This part holds a floating metal shield off an earthed Kovar cup and forms part of the vacuum wall: vacuum outside, air inside. Take the cup's floor as height 0.

- Cup: 19.0 mm bore to height 2.8, then flaring away; 13.5 mm hole in the floor.
- Kovar ring on top: 17.4 mm skirt bore from height 13.05 to its inner face at 14.35.
- Shield inside: a 12.6 mm collar ends at height 3.25. Above it nothing exceeds 12.5 mm, and all of it must slide in from below. Keep the collar at least 0.2 mm from the edge of the floor's hole.

It sees 500 V, 1 bar, -150 to 450 °C, and 100 N sideways acting 12.75 mm below the floor. Both metal joints must be leak-tight. We build 1,000 a year.

Alumina insulates, holds vacuum and stands the bake. A simple tube can be dry-pressed with a straight bore. The guide stands 0.35 mm proud of the bore above and below it, which no pressing core could leave, so the bore is turned out on both sides of the guide before firing. After firing, only seats, ends and guide are ground.

The foot is 18.92 mm and the head 17.32 mm. With 0.025 mm of metallising they leave 0.03 mm of play on the diameter for brazing filler. Both metals lie outside, so they shrink on and keep the ceramic in compression. Between the metallised seats at least 7.5 mm of bare ceramic separates the two potentials.

The bore is 13.5 mm, except for a 12.8 mm guide from height 2 to 4. It allows the 12.6 mm collar only 0.1 mm of sideways movement, so the collar cannot reach the cup's edge. The guide starts 2 mm above the earthed floor, to keep a surface path between them. Slopes of 0.3 mm lead the shield in. Outer edges are bevelled by 0.15 mm against chipping.

CAD program (FreeCAD, mm):

```python
"""Outer insulator. Its foot seals in the body, the Kovar cup, and its head in the weld ring, with bare ceramic between."""

import FreeCAD as App
import Part
from FreeCAD import Vector

TOOL_R = 0.2  # in the ground inside corner below the head
OUTER_PLAY = 0.03  # Kovar round the outer insulator: opens by 0.03 in the furnace
METALLISING = 0.025  # Mo-Mn and nickel on the ceramics' seal bands
LEAD_IN = 0.3  # chamfers that lead one piece into the next
BREAK = 0.15  # bevels on the ceramic's edges
WALL = 0.4  # Kovar, thin enough to follow the ceramic; always outside it, so that it shrinks on
BODY_BORE = 13.5
FRONT_D = 19.8
BODY_SEAT_D = FRONT_D - 2 * WALL
SKIRT_D = 18.2
SKIRT_BORE = SKIRT_D - 2 * WALL
OUTER_D, OUTER_TO = 19.6, 12.85
OUTER_FOOT_L, OUTER_FROM, OUTER_L = 5, 5.3, 14.35
GUIDE_D, GUIDE_FROM, GUIDE_TO = 12.8, 2, 4  # keeps the shield's collar off the earthed body
OUTER_FOOT_D = BODY_SEAT_D - OUTER_PLAY - 2 * METALLISING
OUTER_HEAD_D = SKIRT_BORE - OUTER_PLAY - 2 * METALLISING


def half_section(outside, inside):
    """The face to revolve: two rows of (diameter, z) corners, each from the foot up."""
    points = [Vector(d / 2, 0, z) for d, z in outside + inside[::-1]]
    return Part.Face(Part.makePolygon(points + points[:1]))


def rims(piece, *corners):
    """The round edges at these (diameter, z) corners."""
    return [edge for edge in piece.Edges if isinstance(edge.Curve, Part.Circle) for d, z in corners
            if abs(edge.Curve.Radius - d / 2) + abs(edge.Curve.Center.z - z) < 0.001]


outside = [(OUTER_FOOT_D, 0), (OUTER_FOOT_D, OUTER_FOOT_L), (OUTER_D, OUTER_FROM), (OUTER_D, OUTER_TO),
           (OUTER_HEAD_D, OUTER_TO), (OUTER_HEAD_D, OUTER_L)]
inside = [(BODY_BORE, 0), (BODY_BORE, GUIDE_FROM - LEAD_IN), (GUIDE_D, GUIDE_FROM), (GUIDE_D, GUIDE_TO),
          (BODY_BORE, GUIDE_TO + LEAD_IN), (BODY_BORE, OUTER_L)]
insulator = half_section(outside, inside).revolve(Vector(0, 0, 0), Vector(0, 0, 1), 360)
insulator = insulator.makeChamfer(
    BREAK, rims(insulator, outside[0], (OUTER_D, OUTER_TO), outside[-1], inside[0], inside[-1]))
insulator = insulator.makeFillet(TOOL_R, rims(insulator, (OUTER_HEAD_D, OUTER_TO)))

result = insulator
Part.show(result)
```
